A toothed belt runs on the side of a robot's wrist, which often brushes past fixtures. It needs a cover that keeps out coolant and dust (IP65) and takes knocks. Along and across are measured from the rear pulley's axis, heights from the cover's rim.

- Seat: a flat face 168 × 92 mm with round corners, from −39 to 129 mm along. A rubber gasket lies on it, with washers at the screws that set its squeeze and hold the rim 1.6 mm above the seat.
- Two M6 threads at (45, ±31), for screws 30 mm long.
- Pulleys 34 mm across at 0 and 79.7, up to 17.4 mm high.
- Belt up to 16 mm high; near the tensioner it reaches 22 mm to one side of the middle line, and 25.5 mm when the tensioner is turned fully out.
- The tensioner's screw head, 7 mm across at (39, 5), is 23.4 mm high.
- Painted; 5 to 55 °C; 1,500 a year.

Knocks rule out thin sheet, and 1,500 a year is few for a die-casting die. I cast a tray in A356, in sand over a core, with 4 mm walls and sides drafted by 2.5°.

Only the tensioner, near the middle line, is tall. The roof therefore has a ridge 32 mm high and falls away to both sides, which clears the screw head by about 3 mm and lets fixtures slide off.

Two posts inside, joined to the side walls, carry the screws. Their heads sit in counterbores, whose floors are 19 mm above the rim, and stay below the ridge. The posts would stand in the belt's way, so their inner sides are milled back to 26.25 mm from the middle line, up to 17 mm high. The bulging belt then passes with 4 mm to spare, and with 0.7 mm when the tensioner is turned fully out.

The rim is faced flat for the gasket, and its outline follows the seat, so no ledge catches.

With bare screw heads the cover would miss IP65. The milling takes away the rim between their washers and the belt, so no rubber is pressed there, and coolant that creeps under a head would run down the hole and inside. Each head therefore has a bonded seal under it, 6.7 × 11 × 1 mm, whose rubber lip presses on the counterbore's floor all round the 6.6 mm hole. The screw still has 30 − 19 − 1.6 − 1 = 8.4 mm in its thread. Its head, 6 mm high, ends 26 mm above the rim, level with the roof on its outer side, so fixtures still slide past.

The part in CadQuery (millimetres):

```python
"""Wrist cover."""

import math
import cadquery as cq

DRAFT = 2.5
COVER_HIGH = 32
COVER_SLOPE = 0.17
COVER_WALL = 4
COVER_STOCK = 2
COVER_SCREWS, COVER_SEAT = [(45, 31), (45, -31)], 19  # a bonded seal, 1 thick, lies on the seat under each head


def side_outline(r):
    return cq.Sketch().rect(96 + 2 * r, 20 + 2 * r).vertices().fillet(r)


def cover_body(wall, edge):
    r = 36 - wall
    tray = (
        cq.Workplane("XY", origin=(45, 0, -COVER_STOCK - wall))
        .placeSketch(
            side_outline(r),
            side_outline(r - 60 * math.tan(math.radians(DRAFT))).moved(cq.Location(cq.Vector(0, 0, 60))),
        )
        .loft(ruled=True)
    )
    ridge = COVER_HIGH - wall
    roof = (
        cq.Workplane("YZ", origin=(-60, 0, 0))
        .polyline([(-60, -20), (60, -20), (60, ridge - 60 * COVER_SLOPE), (0, ridge), (-60, ridge - 60 * COVER_SLOPE)])
        .close()
        .extrude(220)
    )
    return (
        tray.intersect(roof)
        .edges()
        .filter(lambda e: e.BoundingBox().zmin > 10 and abs(e.Center().y) > 1)
        .fillet(edge)
    )


def cover_room():
    bosses = (
        cq.Workplane(cq.Plane((45, 0, COVER_HIGH), (1, 0, 0), (0, 0, -1)))
        .pushPoints([(0, 38), (0, -38)])
        .slot2D(14 + 24, 24, 90)
        .extrude(COVER_HIGH + 10, taper=DRAFT)
    )
    return cover_body(COVER_WALL, 2).cut(bosses)


# rim
rim = cq.Workplane("XY", origin=(43, 0, 0)).rect(180, 100).extrude(-6)

# way for the belt
belt_way = cq.Workplane("XY", origin=(45, 0, 17)).rect(52, 52.5).extrude(-17.5)

# screw heads
seat = cq.Workplane("XY", origin=(0, 0, COVER_SEAT)).pushPoints(COVER_SCREWS)
heads = seat.circle(16 / 2).extrude(12)

# screws
screws = (
    cq.Workplane("XY", origin=(0, 0, COVER_SEAT))
    .pushPoints(COVER_SCREWS)
    .circle(6.6 / 2)
    .extrude(-(COVER_SEAT + 1))
)

result = cover_body(0, 6).cut(cover_room()).cut(rim).cut(belt_way).cut(heads).cut(screws)
```
